Four cables, 5, 13, 7 and 5 mm thick, rise side by side along the steering axis of an AGV and twist by 90° each way, so their upper end must be held still on that axis. Taking the axis at the top of the electrics shelf as datum, the cables come up through a grommet 61 mm across, and a clamp block of 66 × 14 mm, with two M4 screws 27 mm either side of the axis, has to grip them 146 mm up, with their row centred on the axis. The shelf offers two M4 threads 66 mm to the left, 20 mm ahead and behind; a battery stands from 34 mm to the right. Allow 50 N of cable pull in any direction, dry indoor air, and 150 pieces a year.

The clamp needs a flat seat beside the axis and a foot clear of the grommet, which one bent strip gives. I cut it by laser from 3 mm S235, bend it and zinc-plate it.

The strip is 66 mm wide, like the clamp. Its foot lies from 76 to 42 mm left of the axis, 11 mm clear of the grommet's lip. From there it leans in by 16° and turns upright at 118 mm. The upright face stands 6.5 mm from the axis, half the thickest cable, so the row runs across the axis.

A pull of 50 N bends the foot most when it is square to the line from the foot's screws to the clamp, which is √(66² + 146²) = 160 mm long: 8.0 N m. On the line of its two screw holes, (66 − 9) × 3²/6 = 86 mm³ are left, so that is 94 MPa, well below yield.

The clamp's two M4 threads are cut in the strip, so nobody has to hold nuts behind it among the cables. The foot has two 4.5 mm holes.

CAD program (CadQuery, mm):

```python
"""Cable mast. Holds the upper clamp of the steered cables on the steering axis, which is its z."""

import math
import cadquery as cq

CLEAR = {3: 3.4, 4: 4.5, 5: 5.5, 6: 6.6, 8: 9, 10: 11, 12: 13.5}


def grid(xs, ys):
    return [(x, y) for x in xs for y in ys]


def both(v):
    return -v, v


STEERED = {"guide": (-16, 5), "motor": (-4.5, 13), "encoder": (8, 7), "brake": (16.5, 5)}  # place in the row, diameter
GRIP = (66, 14, 18)
GRIP_SCREWS = grid(both(27), [0])
MAST_T, MAST_FOOT, MAST_KNEE, MAST_GRIP_Z, MAST_SCREWS = 3, (-76, -42), 118, 146, grid(both(20), [-66])  # from the steering axis and the shelf
MAST_FACE = -STEERED["motor"][1] / 2


def bent_strip(corners, t, r, width):
    """A bent sheet whose middle runs through these corners in YZ, turning left at each, with inside radius r."""
    angles = [math.atan2(b[1] - a[1], b[0] - a[0]) for a, b in zip(corners, corners[1:])]
    inner, outer = [], []
    for (y, z), a, b in zip(corners, angles[:1] + angles, angles + angles[-1:]):
        reach = t / 2 / math.cos((b - a) / 2)
        dy, dz = -reach * math.sin((a + b) / 2), reach * math.cos((a + b) / 2)
        inner.append((y + dy, z + dz))
        outer.append((y - dy, z - dz))

    strip = (
        cq.Workplane("YZ", origin=(-width / 2, 0, 0))
        .polyline(inner + outer[::-1])
        .close()
        .extrude(width)
    )
    for side, radius in ((inner, r), (outer, r + t)):
        for y, z in side[1:-1]:
            strip = strip.edges(cq.selectors.NearestToPointSelector((0, y, z))).fillet(radius)
    return strip


z, y = MAST_T / 2, MAST_FACE - MAST_T / 2
mast = bent_strip(
    [(MAST_FOOT[0], z), (MAST_FOOT[1], z), (y, MAST_KNEE), (y, MAST_GRIP_Z + GRIP[1] / 2)],
    MAST_T,
    MAST_T,
    GRIP[0],
)
mast = mast.cut(cq.Workplane("XY").pushPoints(MAST_SCREWS).circle(CLEAR[4] / 2).extrude(MAST_T))
mast = mast.cut(
    cq.Workplane("XZ", origin=(0, MAST_FACE, MAST_GRIP_Z))
    .pushPoints(GRIP_SCREWS)
    .circle(2)
    .extrude(1.5 * MAST_T, both=True)
)

result = mast
```
